Outer cover of a robot's wheel pod, 20,000 a year: one each side. It gets scuffed and exchanged.

Datum: the axle, where it crosses the seam with the inner skirt. The seam is an ellipse, 116 mm long and 148 high, centred 20 below the axle. The skirt's lip enters the cover by 2.5 mm, 2.85 inside that outline. At the crown the lip's underside is 49.4 above the axle, and it ends in a square edge 4.3 inboard.

Two skirt shelves, 18 below the axle, have 1.8 mm holes from below, 8 outboard and 43.5 fore and aft. An edge sensor's board lies under the front shelf and reaches 4 outboard. The 80 mm wheel reaches 5.5 outboard. A coloured ring, 2 wide and 1.2 thick, lies flush on an ellipse of 84 × 100 with the seam's centre.

The floor is 40 below the axle; keep 8 clear. Stay within 19.5 outboard, as the robot is 290 wide. A lift puts 30 N upward on the lower edge.

Scuffs, knocks and 20,000 a year point to moulded ABS. The cover is the same fore and aft, so one mould serves both sides.

It is a dome 19.5 mm deep with a 2.4 mm wall, which leaves 0.45 mm round the skirt's lip. It is cut off 10 mm above the floor. A groove 2.2 wide and 1.2 deep takes the ring.

Two lugs lie under the skirt's shelves, each with a screw from below. When a hand lifts the robot by the cover's edge, the lugs press up against the shelves, so the screws aren't pulled.

The crown is held without a visible screw. A springy arm, 10.2 wide and 1.9 thick, slides under the lip, and its barb, 0.95 high, catches 0.75 mm behind the lip's edge. The barb's back has to be square, as the slide that forms it draws downward. Behind a square edge a pull wouldn't free the cover with its screws out, and it couldn't be exchanged without forcing the arm. So the skirt's designer is asked for a 1 mm chamfer at 45° on that edge: it reaches 0.25 mm above the barb, and on it a pull presses the arm down. It also gives the crown 0.35 mm of play outboard, where a square edge would leave 0.1; the lip, 2.5 mm deep in the cover, still closes the seam.

The mould opens along the axle. One slide from below makes the lug holes and reaches the barb's back through a window in the arm.

The part in build123d (millimetres):

```python
"""Pod cover. X runs outboard along the axle from the robot's middle, so the brief's datum lies at x = 125.5; z is up."""

import math
from functools import cache
from build123d import *

X, Y, Z = Vector(1, 0, 0), Vector(0, 1, 0), Vector(0, 0, 1)
SIDES = (1, -1)
DRAFT = 1
FINE_DRAFT = 0.6
SMALL_CLEAR = 2.5
WHEEL_R = 40
POD_Z, POD_HALF, POD_TOP, POD_BOTTOM, POD_WALL = 20, 58, 94, 10, 2.4
POD_SEAM = 125.5
POD_OUT = (19.5, 2.4)
POD_RING, POD_RING_WIDTH, POD_RING_DEPTH = (42, 50), 2.2, 1.2
SHELF_Z = -18
SHELF_Y = 39.5
POD_LUG = 2.2
POD_SCREW_X = 133.5
POD_SCREWS = [(POD_SCREW_X, side * 43.5, SHELF_Z) for side in SIDES]
HOOK_X, HOOK_Z, HOOK, HOOK_BARB = 121.2, 49.2, (10.2, 1.9), (4.4, 0.95)


def tan(angle):
    return math.tan(math.radians(angle))


def block(x0, x1, y0, y1, z0, z1):
    return Solid.make_box(abs(x1 - x0), abs(y1 - y0), abs(z1 - z0), Plane((min(x0, x1), min(y0, y1), min(z0, z1))))


def rod(at, way, d, length, draft=0):
    """A round bar that starts with diameter d and widens by its draft."""
    plane = Plane(origin=at, z_dir=way)
    return Solid.make_cone(d / 2, d / 2 + length * tan(draft), length, plane) if draft else Solid.make_cylinder(d / 2, length, plane)


def cut(*solids):
    add(list(solids), mode=Mode.SUBTRACT)


def rib(start, end, way, height, thick=1.6):
    """A drafted rib that stands on the line from start to end."""
    start, end = Vector(start), Vector(end)
    plane = Plane((start + end) / 2, x_dir=end - start, z_dir=way)
    return Solid.extrude_taper(Face.make_rect((end - start).length, thick, plane), plane.z_dir * height, FINE_DRAFT)


@cache
def pod(half, inset=0):
    """The outer or the inner half of a pod, about the axle: ellipses that shrink away from the seam."""
    depth, n = half
    rows = []
    for size in (1, 0.994, 0.975, 0.94, 0.89, 0.82, 0.73, 0.62, 0.49, 0.35, 0.2):
        along = (1 - size**n) ** (1 / n)
        square = Vector(math.copysign(along ** (n - 1), depth) / abs(depth), size ** (n - 1) / POD_HALF).normalized() * inset
        centre = Plane.YZ.offset(POD_SEAM + depth * along - square.X).location * Pos(0, POD_Z - WHEEL_R) * Rot(0, 0, -90)
        rows.append(centre * Wire(Edge.make_ellipse((POD_TOP - POD_Z) * size - square.Y, POD_HALF * size - square.Y)))
    return Solid.make_loft(rows)


def pod_oval(x, half, high, length, shrink=0):
    ends = [
        Plane.YZ.offset(at).location * Pos(0, POD_Z - WHEEL_R) * Rot(0, 0, -90) * Wire(Edge.make_ellipse(high - less, half - less))
        for at, less in ((x, 0), (x + length, shrink))
    ]
    return Solid.make_loft(ends)


def pod_hem(rise=0):
    """What is cut off under a pod; the hem lifts away from the seam by its draft."""
    z = POD_BOTTOM - WHEEL_R + rise
    section = [
        (POD_SEAM, z), (POD_SEAM + 90, z + 90 * tan(DRAFT)), (POD_SEAM + 90, -160), (POD_SEAM - 90, -160), (POD_SEAM - 90, z + 90 * tan(DRAFT))
    ]
    return Solid.extrude(Face(Wire.make_polygon([(x, -130, z) for x, z in section])), Y * 260)


def pod_ring_zone(play=0):
    (half, high), wide = POD_RING, POD_RING_WIDTH / 2 - play
    return pod_oval(POD_SEAM + 5, half + wide, high + wide, 20) - pod_oval(POD_SEAM + 4, half - wide, high - wide, 22)


def pod_lug_holes():
    return [rod(Vector(at) + Z * 0.1, -Z, SMALL_CLEAR, POD_LUG + 1) for at in POD_SCREWS]


def pod_hook():
    (wide, thick), (barb_wide, barb), catch, tip = HOOK, HOOK_BARB, HOOK_X - 0.1, HOOK_X - 3
    with BuildPart() as hook:
        add(rib(*[(138, side * wide / 2, HOOK_Z - thick / 2) for side in SIDES], -X, 138 - tip, thick))
        with BuildSketch(Plane.XZ):
            Polygon((tip, HOOK_Z - 0.4), (catch, HOOK_Z - 0.4), (catch, HOOK_Z + barb), (catch - 0.5, HOOK_Z + barb), align=None)
        extrude(amount=barb_wide / 2, both=True)
        cut(hook_window())
    return hook.part


def hook_window():
    """The mould reaches the barb's back through the arm, from below."""
    return block(HOOK_X - 0.1, HOOK_X + 10, -HOOK_BARB[0] / 2, HOOK_BARB[0] / 2, -WHEEL_R, HOOK_Z + HOOK_BARB[1] + 0.05)


with BuildPart() as cover:
    add(pod(POD_OUT))
    cut(pod(POD_OUT, POD_WALL), pod_ring_zone() - pod(POD_OUT, POD_RING_DEPTH), pod_hem())
    # Lugs under the skirt's shelves, and a springy hook behind its crown
    outside = block(POD_SEAM + 1, 150, -60, 60, -40, 60) - pod(POD_OUT, (POD_WALL + POD_RING_DEPTH) / 2)
    root, middle = POD_SCREW_X + 10, SHELF_Z - POD_LUG / 2
    for side in SIDES:
        lug = rib((root, side * (SHELF_Y - 1), middle), (root, side * POD_HALF, middle), -X, 13.2, POD_LUG + 20 * tan(FINE_DRAFT))
        add(lug - outside)
    cut(*pod_lug_holes())
    add(pod_hook() - outside)

result = cover.part
```
